Each side of a robot's base has an opening through which batteries and motor drives are serviced. Design its cover. Heights are from the floor, widths from the middle of the opening.

- Fixed skirts, 2 mm thick, end 161 mm to each side. The cover should lie flush with them.
- The skirts' lower edge is at 30 mm. A white band begins at 386 mm.
- Behind the cover are the edges of two frame plates, in one plane with the skirts' inner face. They have M4 threads, 8 mm deep, 145 mm to each side at heights of 204 and 365 mm.
- A foot pushing with 50 N at the lower edge must not bend it for good.
- Hands and furniture touch its edges.
- It is removed often, with one hand tool.
- The weight should be low.
- 10 a year are needed.

A flat plate is enough, because the frame's edges already lie in the right plane. It is laser cut from 2 mm 5052, which matches the skirts' thickness and weighs about 0.6 kg.

The plate is 320 mm wide and 355 mm high, which leaves 1 mm to the skirts at each side and 1 mm under the band. The corners have a 3 mm radius. The outer edges are broken by 0.3 mm on both faces, for hands and for paint.

Four 4.5 mm holes take M4 × 8 button screws, which enter the frame by 6 of its 8 mm. The lowest screws are 174 mm above the bottom edge, so a 50 N push there bends the plate to about 41 MPa, well below yield. It springs back without a folded stiffening edge. The outline is symmetrical from side to side, so one part fits both sides of the base.

The part in FreeCAD (millimetres):

```python
"""Side door, drawn lying flat: x from the middle of the opening, y the height from the floor, z = 0 the inner face."""

import FreeCAD as App
import Part
from FreeCAD import Vector

EZ = Vector(0, 0, 1)
CLEAR = {2.5: 2.9, 3: 3.4, 4: 4.5, 5: 5.5, 6: 6.6, 8: 9}

BAND_Z = 386
SKIRT_T = 2
SKIRT_Z = 30
SKIRT_TOP = BAND_Z - 1
DOOR_W = 320
EDGE_BREAK = 0.3  # on the door's outer edges, on both faces
CHASSIS_Z, PLATE_T, TOP_Z = 209, 10, 370  # upper faces of the two frame plates
DOOR_SPOTS = [(145, top - PLATE_T / 2) for top in (CHASSIS_Z, TOP_Z)]
DOOR_SCREWS = [Vector(end * y, z, SKIRT_T) for y, z in DOOR_SPOTS for end in (-1, 1)]

door = Part.makeBox(DOOR_W, SKIRT_TOP - SKIRT_Z, SKIRT_T, Vector(-DOOR_W / 2, SKIRT_Z, 0))
corners = [e for e in door.Edges if abs(e.CenterOfMass.z - SKIRT_T / 2) < 0.01]
door = door.makeFillet(3, corners)
rims = [e for e in door.Edges if abs(e.CenterOfMass.z - SKIRT_T / 2) > 0.01]
door = door.makeChamfer(EDGE_BREAK, rims)
door = door.cut([Part.makeCylinder(CLEAR[4] / 2, SKIRT_T, p, -EZ) for p in DOOR_SCREWS])

result = door
Part.show(result)
```
